Design the panel for a small ledge on the front of our outdoor rover's rack, where people put down tools and spare leads. Up to 2 kg, spread out. Two are needed a year.

Datum: the front face of the rack's posts is x = 0, x forward, y from the centre plane. The ledge's frame is of 30 x 30 slotted profile with its top faces level. Two side rails run from x = 0 to 155, centred on y = ±360. A front rail between them is centred on x = 140. Slots of 8 mm run along the middle of each top face and take M5 nuts. There is nothing under the rear edge.

Keep clear of the posts, and don't overhang the frame. Users like to tie things down, and water shouldn't stand on it.

The panel rests on three sides and hangs free at the back. I use 1.5 mm 5052-H32 sheet, cut by laser, which makes the holes and the outline in one go and needs no tool for two a year.

It measures 154 x 750 mm: the frame's full size, less a 0.5 mm gap at the posts and the same at the front. Four 5.5 mm holes lie over the slots, at x = 40 on the side rails and at y = ±200 on the front rail.

Square 14 mm perforations at a pitch of 20 mm drain it and take a tie almost anywhere. They also save about 130 g. The 5 x 33 field leaves a solid border of 30 mm front and back, so the free rear edge stays stiff.

Taken as a strip held at the front rail, with 30% of its section left, the panel sags about 1 mm at the rear under 2 kg.

CAD program (CadQuery, mm):

```python
"""Ledge shelf. The origin is the middle of its underside, 77.5 mm ahead of the posts' front face; x points forward."""

import cadquery as cq

BAR = 30
HALF_BAR = BAR / 2
CLEAR = {3: 3.4, 4: 4.5, 5: 5.5, 6: 6.6, 8: 9}  # ISO 273, medium
THIN_SHEET = 1.5
DECK_W = 750
DECK_Y = DECK_W / 2 - HALF_BAR
LEDGE_L = 155
SHELF_T = THIN_SHEET
MESH_PITCH, MESH_HOLE = 20, 14
LEDGE_MESH = (5, 33)
LEDGE_SCREWS_X, LEDGE_SCREWS_Y = 40, (-200, 200)
SIDES = (-1, 1)

LEDGE_HOLES = [(LEDGE_SCREWS_X - LEDGE_L / 2, s * DECK_Y) for s in SIDES] + [(LEDGE_L / 2 - HALF_BAR, y) for y in LEDGE_SCREWS_Y]
size = (LEDGE_L - 1, DECK_W)

panel = (
    cq.Workplane("XY")
    .box(*size, SHELF_T, centered=(True, True, False))
    .edges("|Z")
    .fillet(1.5)
    .faces(">Z")
    .workplane(origin=(0, 0, 0))
    .pushPoints(LEDGE_HOLES)
    .hole(CLEAR[5])
    .rarray(MESH_PITCH, MESH_PITCH, *LEDGE_MESH)
    .rect(MESH_HOLE, MESH_HOLE)
    .cutThruAll()
)

result = panel
```
